The front of a metal clamp at the ankle of a prosthetic foot needs a soft cover, since it sits inside a cosmetic shell. Distances run down the clamp's front face from the level of the ankle pivot.

- The face is flat and 38.6 wide between its bevels, down to 28.5.
- Near the pivot the clamp narrows to a lug between two cheeks, 24.6 apart. They swing about the pivot with a radius of 12; the face lies 11.5 ahead of the pivot.
- Two holes of 3 mm, 8 deep, on the centreline at 19.5 and 25.5.
- Two M6 screws end level with the face at 23, 10.5 to each side. Their tips may stand out by 0.5.
- No tools for fitting; -15 to 50 °C, wet.
- 1,500 a year.

A T shape follows the space: 38 wide over the clamp, with a tongue 19 wide running up between the cheeks, 2.8 clear of each. The wide part starts at 10.5, where it is over 15 from the pivot and so outside the cheeks' swing.

TPU is soft against the shell, and at this number a simple two-plate mould pays. The mould parts at the flat back, and the sides have 3° of draft.

Two pegs of 3 mm, 6 long, push into the clamp's holes. Each has two barbs 0.25 larger than the hole, which the soft material lets slip out of the mould and into place.

The body is 3.5 thick and thins toward the end of the tongue. Its outer edges are rounded by 1.4. Two pockets, 8 across and 0.8 deep, make room for the screws' tips, so the back lies flat.

The model, in build123d:

```python
"""Clamp cover."""

import functools
from build123d import *

TOP_SCREW_Y, TOP_SCREW_Z = 10.5, -23
BUMPER_T, BUMPER_HALF, BUMPER_FOOT, BUMPER_SHOULDER, TONGUE_HALF, TONGUE_TOP = 3.5, 19, -28, -10.5, 9.5, -1
TONGUE_T = 1.8
BUMPER_PEG, BUMPER_PEG_L, BUMPER_PEG_Z = 3, 6, (-19.5, -25.5)
TIP_ROOM_D, TIP_ROOM = 8, 0.8  # in the cover, for the tips of the screws
BARB = 0.25
FAR = 100  # a cut that goes right through


def rounded(corners):
    """A sketch through (x, y, radius) corners."""
    area = sum(a[0] * b[1] - b[0] * a[1] for a, b in zip(corners, corners[1:] + corners[:1]))
    with BuildSketch() as sketch:
        Polygon(*[corner[:2] for corner in (corners if area > 0 else corners[::-1])], align=None)
        for x, y, radius in corners:
            if radius:
                fillet(sketch.vertices().sort_by_distance((x, y, 0))[0], radius)
    return sketch.sketch


def both_sides(corners):
    """Corners of one half, followed by their mirror images across the x axis."""
    return corners + [(x, -y, radius) for x, y, radius in corners[::-1]]


def across(sketch, y0, y1):
    """A side-view sketch as a solid from y0 to y1."""
    return extrude(Pos(0, y0, 0) * (Plane.XZ * sketch), y1 - y0, dir=(0, 1, 0), mode=Mode.PRIVATE)


def half_section(profile):
    return rounded([(*point, 0)[:3] for point in profile])


def turned(profile):
    """A solid of revolution about z through (radius, z) points; a third number rounds that corner."""
    with BuildPart() as part:
        with BuildSketch(Plane.XZ):
            add(half_section(profile))
        revolve(axis=Axis.Z)
    return part.part


def barbed(d, length, barb=BARB):
    """(radius, z) up the outside of a soft peg for a hole of d: two barbs, from its tip to its root at z = 0."""
    r, crest, pitch = d / 2, (d + barb) / 2, (length - 1) / 2
    return [(r - 0.5, -length)] + [point for k in (1, 2) for z in [k * pitch - length] for point in ((crest, z - 0.9), (crest, z - 0.3), (r, z))] + [(r, 0)]


def sharp_edges(part):
    """Edges at which two faces meet at an angle."""
    found = []
    for edge in part.edges():
        faces = [face for face in part.faces() if any(edge.is_same(other) for other in face.edges())]
        if len(faces) == 2 and faces[0].normal_at(edge @ 0.5).get_angle(faces[1].normal_at(edge @ 0.5)) > 30:
            found.append(edge)
    return found


def bumper_plan():
    """Seen from the front; x runs down the clamp's face from the level of the pivot. The constants count upward from there, so they are negative."""
    return rounded(both_sides([(-TONGUE_TOP, TONGUE_HALF, 3.5), (-BUMPER_SHOULDER, TONGUE_HALF, 2), (-BUMPER_SHOULDER, BUMPER_HALF, 3.5), (-BUMPER_FOOT, BUMPER_HALF, 4)]))


@functools.cache
def make_clamp_cover():
    with BuildPart() as cover:
        extrude(bumper_plan(), BUMPER_T + 1, taper=3)
        add(across(rounded([(-TONGUE_TOP - 1, 0, 0), (FAR, 0, 0), (FAR, BUMPER_T, 0), (-BUMPER_SHOULDER, BUMPER_T, 70), (-TONGUE_TOP - 1, TONGUE_T, 0)]), -FAR, FAR), mode=Mode.INTERSECT)
        fillet([edge for edge in sharp_edges(cover.part) if edge.center().Z > 1], 1.4)
        with Locations(*[(-z, 0) for z in BUMPER_PEG_Z]):
            add(turned([(0, -BUMPER_PEG_L), *barbed(BUMPER_PEG, BUMPER_PEG_L), (0, 0)]))
        with Locations(*[(-TOP_SCREW_Z, y) for y in (-TOP_SCREW_Y, TOP_SCREW_Y)]):
            Cylinder(TIP_ROOM_D / 2, 2 * TIP_ROOM, mode=Mode.SUBTRACT)
    return cover.part


result = make_clamp_cover()
```
